The rear half of our cartoon robot's head is its hair, and it is also the service cover for the head. Origin is the head's centre.

The face shell is the front half, 165 mm in radius at the centre's level and 154 mm high at the crown. It ends in the upright side-to-side plane through the origin. Your part laps over its rim to 14 mm in front of that plane, where it meets a fringe standing 4.2 mm proud of the face; the outsides should be flush. Leave 1.2 mm over the face.

At each side are two M3 threads, 3 degrees behind the plane and 4 degrees above and below level. Two hollow hair buns, about 0.16 kg each, sit 32 degrees behind the side and 13.5 degrees below level, each placed by a 4 mm pin. The chin ends 128 mm below the origin. 100 a year, indoors.

A large, thin, double-curved cover at 100 a year suits vacuum-formed ABS, routed and painted, on a single form.

The shell is 3 mm thick. With the 1.2 mm gap that brings its outside 4.2 mm over the face at the side plane, like the fringe's, and the gap takes up scatter in the face's wall.

Behind the side plane it follows the head's own curve. In front of that plane a round head would close in again and lock the shell on its form. So the inside of the last 14 mm runs on nearly straight instead, opening by 1.5 degrees. The same draft lets the cover slide off backward in service.

But the fringe closes in with the head, so a cover with the same draft outside would not be flush with it: at the seam it would stand 1 mm proud at the sides and 0.8 mm at the crown. So the outside of those last 14 mm follows the head's curve, sanded down by up to 1 mm at the edge before painting. The inside keeps its draft, and 2 mm of wall is left at the edge.

The lower rim is cut level at 121 mm below the centre, 7 mm above the chin.

Four 3.4 mm holes at the sides take the M3 screws, and nothing else holds the cover. Two 4.2 mm holes take the buns' pins, and the buns are glued on round them.

The part in FreeCAD (millimetres):

```python
"""Back hair."""

import math
import FreeCAD as App
import Part
from FreeCAD import Vector

WALL = 3  # of the formed shells
CLEAR = {3: 3.4, 4: 4.5, 5: 5.5, 6: 6.6}  # clearance holes for M3 to M6
SIDES = (1, -1)  # left, right
FACE_R, HAIR_GAP = 165, 1.2  # the gap takes up the scatter of the face's formed wall
HAIR_OUT = HAIR_GAP + WALL
BROW_ANGLE, BROW_R, CROWN_ANGLE = 16, 146, 75  # the skull is three tangent arcs
CHIN_ANGLE, CHIN_FLARE, CHIN_LIP, CHIN_Z = 45.5, 9, 8, -128  # the chin turns into a lip that leans by CHIN_LIP degrees
HAIR_SEAM_Y, HAIR_DRAFT = -14, 1.5  # between fringe and back hair
NAPE_Z = -121  # the back hair's rim
BUN_BACK = 32
BUN_DOWN = 13.5
BUN_VENT = 4.2
HAIR_SCREW_BACK, HAIR_SCREW_ANGLE = 3, 4  # degrees behind the face's rim, and off the level

ORIGIN, AXIS_Z = Vector(0, 0, 0), Vector(0, 0, 1)


def sin(degrees):
    return math.sin(math.radians(degrees))


def cos(degrees):
    return math.cos(math.radians(degrees))


def tan(degrees):
    return math.tan(math.radians(degrees))


def center_arc(center, radius, start, size):
    """An arc in the XZ plane, its angles counted from +x towards +z."""
    return Part.Arc(*[center + Vector(cos(a), 0, sin(a)) * radius for a in (start, start + size / 2, start + size)])


def skull_profile(grown, bottom=CHIN_Z):
    """Half the head's section, grown beyond the face's outside."""
    brow = Vector(cos(BROW_ANGLE), 0, sin(BROW_ANGLE)) * (FACE_R - BROW_R)
    crown_r = BROW_R + brow.x / cos(CROWN_ANGLE)
    crown = brow + Vector(cos(CROWN_ANGLE), 0, sin(CROWN_ANGLE)) * (BROW_R - crown_r)
    flare = Vector(cos(CHIN_ANGLE), 0, -sin(CHIN_ANGLE)) * (FACE_R + CHIN_FLARE)
    arcs = [
        center_arc(crown, crown_r + grown, CROWN_ANGLE, 90 - CROWN_ANGLE),
        center_arc(brow, BROW_R + grown, BROW_ANGLE, CROWN_ANGLE - BROW_ANGLE),
        center_arc(ORIGIN, FACE_R + grown, -CHIN_ANGLE, CHIN_ANGLE + BROW_ANGLE),
        center_arc(flare, CHIN_FLARE - grown, 180 - CHIN_ANGLE, CHIN_ANGLE - CHIN_LIP),
    ]
    top, chin = arcs[0].EndPoint, arcs[-1].EndPoint
    lines = Part.makePolygon([chin, Vector(chin.x - (chin.z - bottom) * tan(CHIN_LIP), 0, bottom), Vector(0, 0, bottom), top])
    return Part.Face(Part.Wire([arc.toShape() for arc in arcs] + lines.Edges))


def skull(grown, bottom=CHIN_Z):
    """The head's body of revolution, grown beyond the face's outside."""
    body = skull_profile(grown, bottom).revolve(ORIGIN, AXIS_Z, 360)
    return body.rotated(ORIGIN, AXIS_Z, -90)  # the seam lies at the front


def hair_body(grown, bottom, front=HAIR_SEAM_Y):
    """The back of the skull, carried on with draft over the face's rim."""
    rim = skull_profile(grown, bottom)
    back = rim.revolve(ORIGIN, AXIS_Z, 180)
    end = rim.OuterWire.copy()
    end.scale(1 - front * tan(HAIR_DRAFT) / FACE_R, ORIGIN)
    end.translate(Vector(0, front, 0))
    side = Part.makeLoft([rim.OuterWire, end], True, True)
    return back.multiFuse([side, side.mirror(ORIGIN, Vector(1, 0, 0))])


HAIR_SCREW_WAYS = [Vector(s * cos(HAIR_SCREW_ANGLE) * cos(HAIR_SCREW_BACK), cos(HAIR_SCREW_ANGLE) * sin(HAIR_SCREW_BACK), t * sin(HAIR_SCREW_ANGLE)) for s in SIDES for t in SIDES]
BUN_WAYS = [Vector(s * cos(BUN_DOWN) * cos(BUN_BACK), cos(BUN_DOWN) * sin(BUN_BACK), -sin(BUN_DOWN)) for s in SIDES]


def drill(way, diameter):
    """A cutter through the shell, along way."""
    return Part.makeCylinder(diameter / 2, 4 * WALL, way * (FACE_R - 2 * WALL), way)


def make_back_hair():
    hair = skull(HAIR_OUT)  # before the side plane the outside is sanded to this curve, flush with the fringe
    hair = hair.common(Part.makeBox(3 * FACE_R, 3 * FACE_R, 3 * FACE_R, Vector(-1.5 * FACE_R, HAIR_SEAM_Y, NAPE_Z)))
    hair = hair.cut(hair_body(HAIR_GAP, CHIN_Z - 10, HAIR_SEAM_Y - 10))
    holes = [drill(way, CLEAR[3]) for way in HAIR_SCREW_WAYS]
    holes += [drill(way, BUN_VENT) for way in BUN_WAYS]
    return hair.cut(holes)


result = make_back_hair()
Part.show(result)
```
